Please design the rigid tube through which a pump draws disinfectant out of a robot's tank. Heights count from the tank's inside floor, which measures about 610 cm².

The tube passes a rubber seal in the tank's roof at 229 mm; the seal has a 5.2 mm bore and is meant for 6 mm pipe. Above it comes an 8 mm hole in a steel plate, from 234 to 238 mm. A silicone hose of 5 mm bore ends at 286 mm and should grip at least 15 mm of tube. The flow is 0.1 litres a minute, sometimes backwards, at next to no pressure. As little liquid as possible should stay behind, but the inlet must not choke on the floor. 1,500 a year.

Seal and hose both fit a 6 mm outside, so plain PP pipe of that size will do; it is drawn 301 mm long, with square ends and a slot across the lower one. PP stands up to water-based disinfectant, and a straight pipe needs no mould.

The wall is 1 mm, which leaves a 4 mm bore. At 0.1 l/min the liquid moves at 13 cm/s, so friction hardly matters. The lower end stands on the floor, and a slot 2.5 mm wide and 3 mm deep is sawn across it. A plain end 3 mm off the floor would have an opening of π × 4 × 3 = 38 mm² round its rim, three times the bore. But only the seal's friction would hold the tube at that height: pushing the hose on could drive it 3 mm down, and its square end would then choke on the floor. The slot's two mouths open 2 × 2.5 × 3 = 15 mm², still more than the bore's 12.6 mm². The pump draws air once the liquid falls below the top of the slot, so about 0.18 litres stay in the tank, no more than under the plain end. The upper end reaches 301 mm, which gives the hose its 15 mm of grip. In the plate's hole the tube has 1 mm all round, so with the hose off it can be pulled out upward.

The model, in build123d:

```python
"""Suction tube. Its lower end lies at z = 0, on the tank's inside floor; the heights FLOOR_Z to SUCTION_Z count from the ground."""

from build123d import *

PLATE = 4  # steel plates
FLOOR_Z = 236  # underside of the plate that carries the tank
FLOOR_TOP = FLOOR_Z + PLATE
WAIST_Z = 478
WAIST_TOP = WAIST_Z + PLATE
TANK_WALL = 4
BARB_D = 6
BARB_L = 16
PUMP_H = 47
DIP_WALL = 1
SLOT_W, SLOT_H = 2.5, 3  # across the lower end, so that it doesn't choke on the floor
SUCTION_Z = FLOOR_TOP + TANK_WALL  # the tube stands on the tank's floor
SUCTION_L = WAIST_TOP + PUMP_H + BARB_L - SUCTION_Z
UP = (Align.CENTER, Align.CENTER, Align.MIN)
d = BARB_D
wall = DIP_WALL
length = SUCTION_L

with BuildPart() as tube:
    Cylinder(d / 2, length, align=UP)
    Cylinder(d / 2 - wall, length, align=UP, mode=Mode.SUBTRACT)
    Box(2 * d, SLOT_W, 2 * SLOT_H, mode=Mode.SUBTRACT)  # its lower half lies below the tube

result = tube.part
```
